A cable harness about 32 mm thick climbs the outside of a robot's lower arm, where it can brush against lockers. This part holds a clamp for it and shields it on both sides. On the arm are two flat bosses with M8 threads, 124 mm apart along the harness. The clamp's foot has two holes for M6 screws, 72 mm apart across the harness, and sits 22 mm off the middle between the bosses; it holds the harness with its centre 32 mm above the foot. Screws must go in from the outside, and no loose nuts are wanted behind the part. Two are fitted to each arm, or 1,000 a year.

The clamp needs threads but no nuts, so the sheet itself must hold them. At 6.35 mm it gives six turns of M6 thread, and it is stiff enough to take knocks for the cables. S355 is laser-cut, tapped, bent and painted.

The middle is a flat strip, 110 mm wide and 170 mm long, which lies on both bosses and leaves room beside the clamp's foot. Two 9 mm holes, 124 mm apart, take the M8 screws from outside.

Along each side a wing of 42 mm is bent up by 75°. The harness reaches 48 mm above the strip and the wings' edges stand at 49 mm, so a locker's edge that comes in from the side meets steel first. Bent up by only 40°, the wings would rise about 30 mm: the harness's outer 18 mm would stand bare, and a higher edge could push the cables sideways. The bends start 19 mm outside the clamp's screws, which leaves these open to a driver. The wings narrow from 170 to 140 mm at their outer edges, so no square corner sticks out.

The part in CadQuery (millimetres):

```python
"""Harness trough.

One wing lies flat on XY, with the origin at the middle of its outer edge, on the face toward the arm.
The middle strip therefore leans by 75 degrees; y runs along the harness.
"""

import math
import cadquery as cq


def polar(r, angle):
    return (r * math.cos(math.radians(angle)), r * math.sin(math.radians(angle)))


def pair(x, y, half, angle=0):
    u, v = polar(half, angle)
    return ((x - u, y - v), (x + u, y + v))


def strip(length, y0, y1):
    return ((0, y0, y1), (length, y0, y1))


BRACKET_T = 6.35
BRACKET_R = 11.5
CLAMP_SPAN = 36
TROUGH_POINTS = pair(55, 0, 62, 90)
TROUGH_LEGS = (((0, -70, 70), (42, -85, 85)), strip(110, -85, 85), ((0, -85, 85), (42, -70, 70)))  # rows of (x, y0, y1)
TROUGH_ANGLES = (75, 75)  # the wings' edges stand just above the harness
TROUGH_HOLES = ((1, TROUGH_POINTS, 9), (1, pair(55, -22, CLAMP_SPAN), 6))  # (leg, points, d)
PIVOT = BRACKET_T + BRACKET_R


def leg_frame(leg):
    """Where a leg of a bent sheet starts: x along it, z through its thickness."""
    at = cq.Location()
    for rows, angle in zip(TROUGH_LEGS[:leg], TROUGH_ANGLES):
        at = at * cq.Location((rows[-1][0], 0, PIVOT)) * cq.Location((0, 0, 0), (0, 1, 0), -angle) * cq.Location((0, 0, -PIVOT))
    return cq.Plane(at)


part = cq.Workplane("XY")
for k, rows in enumerate(TROUGH_LEGS):
    leg = leg_frame(k)
    points = [(x, y) for x, y, _ in rows] + [(x, y) for x, _, y in rows[::-1]]
    part = part.union(cq.Workplane(leg).polyline(points).close().extrude(BRACKET_T))
    if k < len(TROUGH_ANGLES):
        (x, y0, y1), angle = rows[-1], TROUGH_ANGLES[k]
        section = cq.Plane(origin=leg.toWorldCoords((x, 0, 0)), xDir=leg.yDir, normal=leg.xDir)
        bend = (
            cq.Workplane(section)
            .moveTo((y0 + y1) / 2, BRACKET_T / 2)
            .rect(y1 - y0, BRACKET_T)
            .revolve(angle, (0, PIVOT, 0), (-1, PIVOT, 0))
        )
        part = part.union(bend)

for k, points, d in TROUGH_HOLES:
    part = part.cut(cq.Workplane(leg_frame(k)).pushPoints(points).circle(d / 2).extrude(BRACKET_T))

result = part
```
